This is the fixed half of a quadcopter's outrunner motor. Heights run up from its mounting face.

- Mounting: four M3 screws on a 19 mm circle, reaching 3 mm in from below.
- Two bearings, 6 × 12 × 4 mm: the lower starts at 2.5 mm, the upper ends at 14.5 mm. The shaft pulls the lower one up with 25 N, and the rotor's weight rests on the upper.
- Below the lower bearing an 8 mm bolt head turns.
- Wound stator: bore 14.04 mm, from 7.5 to 14.5 mm, bonded on. Its wires hang down to 5 mm, between 9.2 and 10.6 mm from the axis. It reacts 0.3 N m.
- The rotor's rim, 30.7 mm inside, turns down to 5 mm.

Three 2.2 mm leads must get out, and cooling air in. Dust and frost are normal. We need 8,000 a year.

Bearings and stator must share one axis, so the base is turned from 7075-T6 bar. Only the screw holes and side openings are milled. It is then anodised, with seats and threads masked.

A 14 mm tube carries the stator, which rests on a 15.2 mm collar at 7.5 mm. The bond sees 0.3 N m / 7 mm = 43 N over 308 mm², or 0.14 MPa.

The bearings press into 11.99 mm seats. Between them the bore narrows to 10.6 mm. This shoulder stops the lower bearing going up under thrust and the upper going down under the rotor's weight. The tube wall is 1 mm at the upper seat.

The foot is 26 mm across and 4 mm thick. That holds the 3 mm of screw and stays 1 mm below the wires and the turning rim. Four round bites in its edge, between the screws, let leads out and air in.

CAD program (CadQuery, mm):

```python
"""Motor base."""

import cadquery as cq

STACK_H = 7
STATOR_BORE = 14
BASE_D, BASE_T, BASE_PCD, BASE_COLLAR = 26, 4, 19, 15.2
BASE_SCALLOP = 4.6  # ways for air and leads between the screws
BEARING_D = 12
BEARING_W = 4
BEARING_STOP = 10.6
BEARING_SEAT = BEARING_D - 0.01  # M7, as for a small bearing in light alloy
Z_STATOR = 7.5
Z_TUBE = Z_STATOR + STACK_H
Z_LOW_BEARING, Z_HIGH_BEARING = 2.5, Z_TUBE - BEARING_W


def turned(profile):
    """A solid of revolution about z from corners (radius, z)."""
    return cq.Workplane("XZ").polyline(profile).close().revolve(360, (0, 0, 0), (0, 1, 0))


seat, tube, stop = BEARING_SEAT / 2, STATOR_BORE / 2, BEARING_STOP / 2
base = turned([(seat + 0.3, 0), (BASE_D / 2 - 0.3, 0), (BASE_D / 2, 0.3), (BASE_D / 2, BASE_T - 0.5), (BASE_D / 2 - 0.5, BASE_T), (BASE_COLLAR / 2, BASE_T),
               (BASE_COLLAR / 2, Z_STATOR), (tube, Z_STATOR), (tube, Z_TUBE - 0.3), (tube - 0.3, Z_TUBE), (seat + 0.3, Z_TUBE), (seat, Z_TUBE - 0.3),
               (seat, Z_HIGH_BEARING), (stop, Z_HIGH_BEARING), (stop, Z_LOW_BEARING + BEARING_W), (seat, Z_LOW_BEARING + BEARING_W), (seat, 0.3)])
scallops = cq.Workplane("XY").polarArray(BASE_D / 2, 0, 360, 4).circle(BASE_SCALLOP).extrude(Z_TUBE)
screws = cq.Workplane("XY").polarArray(BASE_PCD / 2, 45, 360, 4).circle(1.5).extrude(Z_TUBE)

result = base.cut(scallops).cut(screws)
```
